Design the link that pulls down one end of a folding machine's clamping beam with 88 kN and lifts it again, 300 a year. Its lower end runs on an eccentric in a bronze bush of 136 mm outside diameter and 50 mm length; straight above the bush's centre, a stud with a 40 mm shank sits at 130 mm and carries a lifting screw, and the beam's pin, 50 mm wide and 52 mm high in section, is centred at 243 mm. The operator sets the grip by shifting that pin up or down in the link, from above with an M24 screw that takes the full 88 kN and from below with the lifting screw, and the bush needs grease from outside in a dusty workshop.

The link is a strap with a slotted stem, in one piece, so the pull crosses no joint. It is 50 mm thick, like the bush, and flame cut from S355 plate. The bush's seat, the slot and the stud's seat are machined in one set-up, which keeps the pin parallel to the eccentric.

The ring is 184 mm across and keeps 24 mm of wall: 88,000 / (2 × 24 × 50) = 37 MPa. The stem is 100 mm wide. Its slot, 50 mm wide, stops the pin from turning in the link and leaves 25 mm on each side, at 35 MPa. It runs from 193 to 308 mm, so the pin can shift 14 mm down and 29 mm up before its corners meet the slot's 10 mm radii.

Above the slot a 35 mm bridge holds the M24 thread. Even as a freely supported beam it sees 88 kN × 50 mm / 4 / 5300 mm³ = 207 MPa. Fillets of 30 mm join stem and ring, and a 5 mm drilling leads grease to the bush.

CAD program (CadQuery, mm):

```python
"""Clamp link. A strap round the eccentric, slotted for the beam pin's square."""

from math import cos, radians, sin
import cadquery as cq


def sind(a):
    return sin(radians(a))


def cosd(a):
    return cos(radians(a))


DRESS_R = 3  # on the link's cut edges
SHAFT_Z = 825
THROW = 33
RING_SEAT = 136
RING_D = 184
ECCENTRIC_Z = SHAFT_Z - THROW
LINK_T = 50
LINK_W = 100
LINK_TOP_Z = 1135
NIPPLE_ANGLE = 30
BEAM_PIN_D = 50
LINK_SLOT = (LINK_TOP_Z - ECCENTRIC_Z - 150, LINK_TOP_Z - ECCENTRIC_Z - 35, 10)  # from, to, corner radius
STUD_Z = 922
STUD_SEAT = 40
LINK_NIPPLE = cq.Vector(0, cosd(NIPPLE_ANGLE), sind(NIPPLE_ANGLE))

t, top = LINK_T / 2, LINK_TOP_Z - ECCENTRIC_Z

# strap and ring
strap = (
    cq.Workplane("XY")
    .box(LINK_T, LINK_W, top, centered=(True, True, False))
    .edges("|X and >Z")
    .fillet(6)
)
ring = cq.Workplane("YZ").circle(RING_D / 2).extrude(t, both=True)
piece = (
    strap.union(ring)
    .edges("|X")
    .edges(cq.selectors.BoxSelector((-t, -LINK_W, 60), (t, LINK_W, 90)))
    .fillet(30)
)

# rounded outline of both faces
piece = piece.faces("<X or >X").edges().fillet(DRESS_R)

# slot for the beam pin's square
slot_from, slot_to, slot_r = LINK_SLOT
slot = (
    cq.Workplane("XY", origin=(0, 0, slot_from))
    .box(LINK_T, BEAM_PIN_D, slot_to - slot_from, centered=(True, True, False))
    .edges("|X")
    .fillet(slot_r)
)
piece = piece.cut(slot)

# seats for the eccentric's bush and the stud
seats = (
    cq.Workplane("YZ")
    .circle(RING_SEAT / 2)
    .moveTo(0, STUD_Z - ECCENTRIC_Z)
    .circle(STUD_SEAT / 2)
    .extrude(t, both=True)
)
piece = piece.cut(seats)

# hole from the top into the slot
piece = piece.cut(cq.Workplane("XY", origin=(0, 0, top)).circle(24 / 2).extrude(-40))

# counterbored nipple hole into the ring seat
nipple = cq.Plane(origin=LINK_NIPPLE * (RING_D / 2), xDir=(1, 0, 0), normal=LINK_NIPPLE)
piece = piece.cut(cq.Workplane(nipple).circle(5 / 2).extrude(-30))
piece = piece.cut(cq.Workplane(nipple).circle(6 / 2).extrude(-8))

result = piece
```
